- Closes the front of a gear housing on a welding head, and comes off for inspection.
- Datum: the middle of the housing's front face, which is 260 wide and 100 high.
- Opening: 220 wide, 76 high.
- Four M4 threads in the face, at ±124 across and ±44 up, each 9 deep.
- The nearest gear turns 26 behind the face, at up to 6 rpm.
- Keeps out fingers, spatter and grinding dust. No oil to hold back, no load but a knock.
- It is the face that the operator sees.
- 20 a year.

This is a guard, so a flat sheet is enough. Two millimetres of DC01 stays flat over the 220 x 76 opening, and a knock cannot push it back 26 into the gear. Steel stands spatter better than a plastic cover would.

It is laser cut to 260 x 100, flush with the housing on all sides, with 2 mm corner radii. That overlaps the opening by 20 at the sides and 12 at top and bottom, enough against dust without a gasket.

Four 4.5 holes match the threads. They sit 6 from the edges because the threads lie in the middle of the housing's 12 mm floor and roof, and 3.7 of metal remains outside each. An M4 x 8 screw then has 6 in the thread. Black paint finishes it. There are no folds, so it costs one short cut.

The model, in build123d:

```python
"""Housing cover."""

from build123d import *

def grid(dx, dy, nx=2, ny=2, at=(0, 0)):
    """A centred rectangular pattern."""
    return [(at[0] + (i - (nx - 1) / 2) * dx, at[1] + (k - (ny - 1) / 2) * dy) for i in range(nx) for k in range(ny)]


CLEARANCE = {3: 3.4, 4: 4.5, 5: 5.5, 6: 6.6, 8: 9, 10: 11, 12: 13.5, 16: 17.5}
HOUSING_W = 260
HOUSING_H = 100
HOUSING_T = 12
FRONT_SCREWS = grid(248, HOUSING_H - HOUSING_T)
PANEL_T = 2


def up(x=0, y=0, z=0):
    return Location((x, y, z))


def on(faces, points, z=0):
    """The places of a pattern on one face, or on each of several."""
    return [face * Pos(x, y, z) for face in (faces if isinstance(faces, list) else [faces]) for x, y in points]


HIGH = (Align.CENTER, Align.CENTER, Align.MAX)
CUT = Mode.SUBTRACT


def pad(w, h, t, place=Location(), r=0, mode=Mode.ADD):
    """A rectangle, with corners of radius r, extruded from a face."""
    with BuildSketch(Plane(place)) as outline:
        RectangleRounded(w, h, r) if r else Rectangle(w, h)
    extrude(outline.sketch, t, dir=Plane(place).z_dir, mode=mode)


def holes(places, d, depth):
    with Locations(places):
        Cylinder(d / 2, depth, align=HIGH, mode=CUT)


def clearance(places, m, depth):
    holes(places, CLEARANCE[m], depth)


with BuildPart() as part:
    pad(HOUSING_W, HOUSING_H, PANEL_T, r=2)
    clearance(on(up(z=PANEL_T), FRONT_SCREWS), 4, PANEL_T)

result = part.part
```
